A rocker arm on a transport robot swings 3° either way on a fixed 20 mm pin. Please design the piece that joins the arm to its bearings.

The arm is a 10 mm steel plate, midway between two fixed lugs whose faces are 64 mm apart. Two lined flanged bushes run on the pin, one from each end: 23 mm outside, 15 mm long in their seat, flange 1.5 mm thick. They can't be sized after pressing, so their bore follows the seat.

The pin carries 1,600 N. The drive wheel's 1,055 N also acts 41 mm to one side of the plate and tries to tilt the arm. Indoor use, no regreasing. 600 a year.

Tilt sets the length. 1,055 N x 41 mm is 43 N m, which the two bushes must take as a couple. In a length of 60 mm, with a 1.7 mm chamfer at each end of the bore, each bush is backed over 13.3 mm and the centres of their seats are 43.3 mm apart, so the couple is about 1,000 N. With half of the 1,600 N, the worse bush sees 1,800 N on 20 x 13.3 mm, or 6.8 MPa, which is modest for a lined bush. With two 1.5 mm flanges the stack is 63 mm, which leaves 1 mm of play between the lugs.

The boss is turned from mild steel bar, because it is welded into the arm. At 40 mm outside, the wall is 8.5 mm and stands the weld. Welding still pulls the bore, and the bushes copy any error. The bore is therefore turned under size and reamed to 23 H7 after welding. Its lead-in chamfer is cut deeper by the same stock, so 1.7 mm remains after reaming.

The flanges set that chamfer. The bushes have a radius of about 1 mm under the flange, so a 0.5 mm lead-in would start them but hold each flange off by about 0.5 mm, and the two would use up the 1 mm of play. At 1.7 mm the chamfer clears the radius, and the flanges seat on the boss's ends.

The model, in build123d:

```python
"""Pivot boss, drawn with its bore finished. For the turned blank, set stock to what each side keeps for reaming to H7 after welding."""

from build123d import *

BUSH_D = 23
BOSS_D = 40
BOSS_L = 60


def outline(corners):
    """A face through corners (u, v) or (u, v, radius)."""
    points = [c[:2] for c in corners]
    clockwise = sum(a[0] * b[1] - a[1] * b[0] for a, b in zip(points, points[1:] + points[:1])) < 0
    with BuildSketch() as face:
        Polygon(*(points[::-1] if clockwise else points), align=None)
        for u, v, r in (c for c in corners if len(c) == 3):
            fillet(face.vertices().sort_by_distance((u, v, 0))[0], r)
    return face.sketch


def turned(profile, mode=Mode.ADD):
    """A body of revolution about z through corners (diameter, z) or (diameter, z, chamfer)."""
    corners, points = [Vector(c[0] / 2, c[1]) for c in profile], []
    for k, (c, p) in enumerate(zip(profile, corners)):
        points += [p + (q - p).normalized() * c[2] for q in (corners[k - 1], corners[(k + 1) % len(corners)])] if len(c) == 3 else [p]
    revolve(Plane.XZ * outline([(p.X, p.Y) for p in points]), Axis.Z, mode=mode)


stock = 0

with BuildPart() as piece:
    z, bore, lead_in = BOSS_L / 2, BUSH_D - 2 * stock, 1.7 + stock  # clears the radius under a bush's flange
    turned([(bore, -z, lead_in), (BOSS_D, -z, 1), (BOSS_D, z, 1), (bore, z, lead_in)])

result = piece.part
```
